A kiosk has four steel doors, two of thin sheet at the back and two glazed ones at the sides. Each needs a stiffener across its inner face that also takes the wire which stops the door. One part should suit all four.

From the hinge pin, along the door:

- The hinge's leaf ends at 10. On the rear doors an upright tube begins at 363.5.
- On the glazed doors there is only a flat band 30 high below the pane's gasket. Behind it, 16 off the door's inner face, lies a rail of the cabinet's frame.
- Stay: a 2 mm wire rope, fixed at 148, and 7 off the door's inner face.
- Rear doors: an earth terminal with an M4 screw at 60.
- Worst pull: 100 N at the edge of an open rear door, 395 from the pin, puts about 600 N on the stay, at a flat angle to the door.
- Indoors. 480 a year.

A flat bar on edge is stiff where the door is soft, and needs little height on the glazed doors. I laser-cut it from 6 mm S235 and weld it to the door, before both are powder coated.

It runs from 27 to 363.5 mm. So it clears the hinge, and on a rear door it butts on the upright tube and ties it to the hinge side. It stands 14 mm off the door, which leaves 2 mm to the rail behind a glazed door, with the two free corners rounded to 4 mm.

The stay's hole is 5 mm, in the middle of the height. On both sides of it 4.5 mm of steel remain: 600 N over two sections of 4.5 × 6 mm is about 11 MPa.

Thin door sheet couldn't hold the earth screw. The rib can: 6 mm gives M4 more than eight turns of thread. That hole is in every rib, though only the rear doors use it, which saves a second version. On the rear doors the thread, and a circle of 10 mm round it on the rib's upper face, are masked before coating: the earth terminal must lie on bare steel.

The model, in CadQuery:

```python
"""Door rib. Stiffens a door, and takes its stay and its earth lead"""

import cadquery as cq

SHEET = 1.5
DOOR_GAP = 2
REAR_DOOR_X = 408
STILE = 30
HINGE_BACK = 11
RIB_X = (27, REAR_DOOR_X - HINGE_BACK - DOOR_GAP - SHEET - STILE)  # a rib across each door, measured from its pin
RIB_W = 14
RIB_T = 6
STAY_AT = 148
RIB_EARTH = 60

result = (
    cq.Workplane("XY")
    .moveTo(RIB_X[0], 0)
    .rect(RIB_X[1] - RIB_X[0], RIB_W, centered=False)
    .moveTo(STAY_AT, RIB_W / 2)
    .circle(5 / 2)
    .moveTo(RIB_EARTH, RIB_W / 2)
    .circle(4 / 2)
    .extrude(RIB_T / 2, both=True)
    .edges("|Z and >Y")
    .fillet(4)
)
```
